A motor lifts a medical arm's forearm through this bar, with up to 107 Nm at the rear pivot. All positions are from that pivot, with the bar level. The front pivot is 315 mm ahead; both hold the end of an 11.99 mm pin with an M5 thread, which stands 4 mm out of a bearing, and press on that bearing's inner ring, 17 mm across, on the inner side. Outside, a floating coupling disc of 78 mm diameter floats 0.3 mm off the bar and offers a slot 14 mm wide and 4 mm deep across its whole face. A gas spring's anchor, also on the inner side, with its face 1 mm further out than the rings, has M5 threads 173 and 198 mm ahead, 23 mm below the pivot line. Other bars rise to 40 mm below that line, 30 to 74 mm ahead, at the lowest lift. Two a year, for indoor use.

Torque must enter at the rear pivot, so the bar grows into an 80 mm disc there with a tongue across it, 74 mm long and 4 mm high. The tongue is 13.92 mm wide, 0.08 mm less than the slot, so the coupling can slide but hardly rattles. Fillets of 10 mm lead from disc to bar.

The middle of the bar is dropped, with its centre line 23 mm below the pivots, so that the spring's anchor screws sit in the middle of its depth. Its lower edge, at 37 mm, clears the bars beneath.

That part is 8 × 28 mm. Where it begins, 83 mm from the pivot, 107 Nm has fallen to 79 Nm, which bends it to about 75 MPa, under a third of the yield of 6061-T6.

Bosses 1 mm high touch only the bearings' inner rings. Outline, bosses and both pin seats are milled in one setting, then the tongue; the bar is anodised.

The part in build123d (millimetres):

```python
"""Drive bar."""

import math
from build123d import *

BAR_LENGTH = 315
BAR = 8
BOSS = 1
BOSS_D = 17
PIN_D = 12
PIN_SEATS = {1: 4, -1: 4.2}  # 1 is this bar, where the pin bottoms; -1 is the bar at the pin's other end, whose deeper seat lets its screw clamp the bearings' inner rings
TONGUE_SIZE = (74, 14, 4)
TONGUE_PLAY = (.08, .3)
BAR_CLIP = 100
UPPER_BAR = [(-17, 17, 16.5), (14, 17, 25), (70, -9, 60), (BAR_LENGTH - 55, -9, 40), (BAR_LENGTH - 15, 17, 25), (BAR_LENGTH + 17, 17, 16.5), (BAR_LENGTH + 17, -12, 14),
             (BAR_LENGTH - 58, -37, 60), (58, -37, 60), (-17, -13, 14)]
LOWER_BAR = [(-19, 18, 18), (25, 18, 40), (65, 9, 60), (BAR_LENGTH - 60, 9, 60), (BAR_LENGTH - 20, 16, 40), (BAR_LENGTH + 16, 16, 15), (BAR_LENGTH + 16, -14, 14), (BAR_LENGTH - 55, -21, 100),
             (-19, -21, 19.5)]
ROW_HOLES, ROW_D, ROW_START, ROW_PITCH, ROW_Y, DRIVE_DISC_D = 13, 5.5, 90, 12.5, -9, 80
ROW = [(ROW_START + k * ROW_PITCH, ROW_Y) for k in range(ROW_HOLES)]
ROOT_HOLE = (22, 0)
ANCHOR_Y = -23
ANCHOR_EYE = (198, -49.5)
ANCHOR_SCREWS = [(ANCHOR_EYE[0] + x, ANCHOR_Y) for x in (-25, 0)]
METRIC = {2: (.4, 2.4, 4.4), 2.5: (.45, 2.9, 5), 3: (.5, 3.4, 6), 4: (.7, 4.5, 8), 5: (.8, 5.5, 10), 6: (1, 6.6, 11), 8: (1.25, 9, 15), 10: (1.5, 11, 18), 12: (1.75, 13.5, 20)}
EDGE_BREAK = .3  # at the mouths of holes that a hand meets
CLIP_TAB = 7.5


def outline(points):
    """A face through the points. A third number rounds that corner."""
    with BuildSketch() as sketch:
        Polygon(*[p[:2] for p in points], align=None)
        for p in points:
            if len(p) > 2 and p[2]:
                fillet(sketch.vertices().sort_by_distance((p[0], p[1], 0))[0], p[2])
    return sketch.sketch


def box(x0, x1, y0, y1, radius=0):
    return outline([(x0, y0, radius), (x1, y0, radius), (x1, y1, radius), (x0, y1, radius)])


def disc(d, x=0, y=0):
    return Face(Wire.make_circle(d / 2, Plane((x, y, 0))))


def pad(sketch, start, end, plane=Plane.XY, mode=Mode.ADD):
    extrude(plane.offset(start) * sketch, end - start, dir=plane.z_dir, mode=mode)


def plain(d, depth, lead=0):
    return [(d / 2 + lead, 0), (d / 2, lead), (d / 2, depth), (0, depth)] if lead else [(d / 2, 0), (d / 2, depth), (0, depth)]


def clear(m, depth):
    return plain(METRIC[m][1], depth)


def sunk(m, depth):
    return [(1.12 * m, 0), (METRIC[m][1] / 2, 1.12 * m - METRIC[m][1] / 2), *clear(m, depth)[1:]]


def holes(shape, spots, level, way=-1, plane=Plane.XY):
    """Holes of one shape (radius, depth) that enter at a level of the plane and run along way."""
    tool = Solid.revolve(Face(Wire.make_polygon([(0, 0, 0), *[(r, 0, way * depth) for r, depth in shape]])), 360, Axis.Z)
    add([plane.location * Pos(x, y, level) * tool for x, y in spots], mode=Mode.SUBTRACT)


BAR_ENDS = [(0, 0), (BAR_LENGTH, 0)]


def tongue():
    length, width = TONGUE_SIZE[0], TONGUE_SIZE[1] - TONGUE_PLAY[0]
    return box(-length / 2, length / 2, -width / 2, width / 2, 2)


shape = UPPER_BAR
side = 1
driven = True

with BuildPart() as part:
    pad(outline(shape), 0, side * BAR)
    if driven:
        pad(disc(DRIVE_DISC_D), 0, BAR)
        fillet([e for e in part.edges().filter_by(Axis.Z) if abs(math.hypot(e.center().X, e.center().Y) - DRIVE_DISC_D / 2) < .01 and e.center().X > 0], 10)
        pad(tongue(), BAR, BAR + TONGUE_SIZE[2])
    for x, y in BAR_ENDS:
        pad(disc(BOSS_D, x, y), -side * BOSS, 0)
        thickness = BAR + TONGUE_SIZE[2] * (driven and not x)
        holes(sunk(5, thickness), [(x, y)], side * thickness, -side)
    holes(plain(PIN_D, PIN_SEATS[side], .3), BAR_ENDS, -side * BOSS, side)
    if shape is LOWER_BAR:
        for face, way in ((0, side), (side * BAR, -side)):
            holes(plain(ROW_D, BAR, EDGE_BREAK), ROW + [ROOT_HOLE], face, way)
        if side > 0:
            holes(plain(3, BAR), [(BAR_CLIP, ROW_Y + CLIP_TAB)], 0, 1)
    else:
        holes(sunk(5, BAR), ANCHOR_SCREWS, side * BAR, -side)

result = part.part
```
